- One cheek of a robot gripper's finger carrier; an opposite-hand plate sits on the other side.
- Datum: pivot C, with x toward pivot B and y toward the fingertip.
- C (0, 0): carries a pressed-in flanged bush, body 7.08 mm across, 3 long including a 1 mm flange on the inner face. A screw head 8 mm across runs outside it.
- B (24, 0): an M3 × 6 screw clamps a 3.4 mm sleeve to the outer face at 0.5 N m, for a link.
- A fixed frame comes within 7.5 mm of C.
- Finger: two M2 countersunk screws at y 11.7, x 3 and 21, into spacers. The user can move the finger 12 mm toward +x in its own holes, pitch 6.
- Loads: up to 90 N at a pivot; the finger's moment is 1.4 N m, shared by both plates.
- Damp wiping. 1,500 a year of this hand.

Everything here lies in one plane, so a flat laser-cut plate does it, with no bends and no tooling.

The bush sets the thickness. It has 2 mm of body beyond its flange, so in 1.9 mm sheet it stands 0.1 proud and the screw head rubs on the bush, not on steel. The seat is reamed to 7 mm and chamfered on the inner face, where the bush goes in.

At B, I tap the plate M3, which saves a loose nut. That is only 3.8 turns: 0.5 N m pulls about 830 N, or 830 / (π × 2.5 × 1.9) = 56 MPa round the thread. Stainless 304 takes it, and the wiping too.

Ears of 7 mm radius clear the frame by 0.5 mm and leave 3.5 mm of metal round the bush, and 90 N over that section is 7 MPa. An arch of 25 mm radius joins them underneath. Four holes at the 6 mm pitch give the finger its second position, and all are countersunk on the outer face.

The model, in build123d:

```python
"""Side plate. Flat, outer face up, origin midway between the pivots: C (reamed for its bush) at -x, B (tapped M3) at +x."""

from math import radians, sqrt, tan
from build123d import *

M2, M3, M4, M5 = 2, 3, 4, 5
CLEARANCE_HOLE = {M2: 2.4, M3: 3.2, M4: 4.5, M5: 5.5}
LEAD_IN = 0.3  # chamfer on the bush's seat
PIVOT_SPAN = 24
SHEET = 1.9  # side plates and links
BUSH_D = 7
EAR_RADIUS, PLATE_TOP, PLATE_TOP_WIDTH, PLATE_BLEND, PLATE_CORNER = 7, 17.1, 27.4, 25, 0.5
ADJUST_HOLES, ADJUST_PITCH, ADJUST_HEIGHT = 4, 6, 11.7
ADJUST_COUNTERSINK = 4
WEDGE = 10
ADJUST_PLACES = [(k - (ADJUST_HOLES - 1) / 2) * ADJUST_PITCH for k in range(ADJUST_HOLES)]


def seat_mouths(sheet):
    """The edge of the bush's seat on the inner face, where the bush goes in."""
    return sheet.edges().filter_by(GeomType.CIRCLE).filter_by(lambda e: abs(e.radius - BUSH_D / 2) < 0.01).group_by(Axis.Z)[0]


ear, top = PIVOT_SPAN / 2, PLATE_TOP_WIDTH / 2
foot = top + PLATE_TOP * tan(radians(WEDGE))
with BuildPart() as plate:
    with BuildSketch() as outline:
        Polygon((-foot, 0), (foot, 0), (top, PLATE_TOP), (-top, PLATE_TOP), align=None)
        with GridLocations(PIVOT_SPAN, 0, 2, 1):
            Circle(EAR_RADIUS)
        fillet(outline.vertices().filter_by_position(Axis.Y, 1, EAR_RADIUS), PLATE_BLEND)
        fillet(outline.vertices().group_by(Axis.Y)[-1], PLATE_CORNER)
        arch = -sqrt((EAR_RADIUS + PLATE_BLEND) ** 2 - ear**2)
        Polygon((-ear, 0), (0, arch), (ear, 0), align=None)
        with Locations((0, arch)):
            Circle(PLATE_BLEND, mode=Mode.SUBTRACT)
    extrude(amount=SHEET)
    with Locations((-ear, 0)):
        Hole(BUSH_D / 2)
    chamfer(seat_mouths(plate), LEAD_IN)
    with Locations((ear, 0)):
        Hole(M3 / 2)
    with Locations(*[(x, ADJUST_HEIGHT, SHEET) for x in ADJUST_PLACES]):
        CounterSinkHole(CLEARANCE_HOLE[M2] / 2, ADJUST_COUNTERSINK / 2, counter_sink_angle=90)

result = plate.part
```
